In the head of a hoist's handle, this part closes the housing of a sliding grip and holds the fixed stem that the grip slides on. Datum: its underside and the handle's axis.
- Below it: a housing ring 60 mm outside, with a 40.6 mm bore. The grip's collar, 40 mm across, strikes the underside at the end of its stroke.
- Stem: 27.7 mm, pressed in from above, with a 32 × 2 mm flange that rests on top. It must stay square to the underside.
- Four M4 screws come up through the ring on a 53 mm circle and project 7 mm.
- A load-weighing cup hangs 16 mm above the datum and must never be touched.
- The operator pushes the load with up to 60 N sideways. This acts 146 mm below the datum, on a shaft that runs inside the stem.
- A magnet sensor works close by. 100 a year.

The stem hangs from this part like a cantilever, so the length of the press fit matters most. Between the datum and the weighing cup there are 16 mm. The stem's flange takes 2 mm and I keep 1 mm free, which leaves 13 mm.

The sideways push makes 60 N × 146 mm = 8.8 Nm. Spread over a 13 mm fit, that presses on the bore's ends with about 12 MPa, which aluminium bears easily. The bore is 27.67 mm, 0.03 mm under the stem, with a small chamfer on top to start the press.

I turn it from 6061-T6, 60 mm across to match the ring. Aluminium leaves the magnet's field alone, and turning bore and face together keeps the stem square. Its flat underside is the collar's stop.

The M4 threads go right through, so they are easy to tap, and the screws hold by 7 mm.

The part in CadQuery (millimetres):

```python
"""Grip cap. Heights count from the lower end of the grip at neutral, so the cap's underside, the brief's datum, lies at z = 132."""

import math
import cadquery as cq

GRIP_BORE = 28
GRIP_STROKE = 4
GRIP_PLAY = 0.3
GRIP_COLLAR_Z = 119
GRIP_COLLAR_H = 9
GRIP_GUIDE_D = 60
GRIP_PCD = 53
GRIP_CAP_H = 13
GRIP_CAP_Z = GRIP_COLLAR_Z + GRIP_COLLAR_H + GRIP_STROKE
STEM_D = GRIP_BORE - GRIP_PLAY
STEM_TIGHT = 0.03


def polar(diameter, angles):
    return [(diameter / 2 * math.cos(math.radians(a)), diameter / 2 * math.sin(math.radians(a))) for a in angles]


DIAGONAL = (45, 135, 225, 315)
GRIP_SCREWS = polar(GRIP_PCD, DIAGONAL)


def grip_cap_blank():
    bore = STEM_D - STEM_TIGHT
    return (
        cq.Workplane("XY", origin=(0, 0, GRIP_CAP_Z))
        .circle(GRIP_GUIDE_D / 2)
        .extrude(GRIP_CAP_H)
        .faces("<Z or >Z")
        .edges()
        .chamfer(0.5)
        .faces(">Z")
        .workplane(origin=(0, 0, 0))
        .hole(bore)
        .faces(">Z")
        .edges(cq.selectors.RadiusNthSelector(0))
        .chamfer(0.6)
    )


cap = (
    grip_cap_blank()
    .faces(">Z")
    .workplane(origin=(0, 0, 0))
    .pushPoints(GRIP_SCREWS)
    .hole(4)
)

result = cap
```
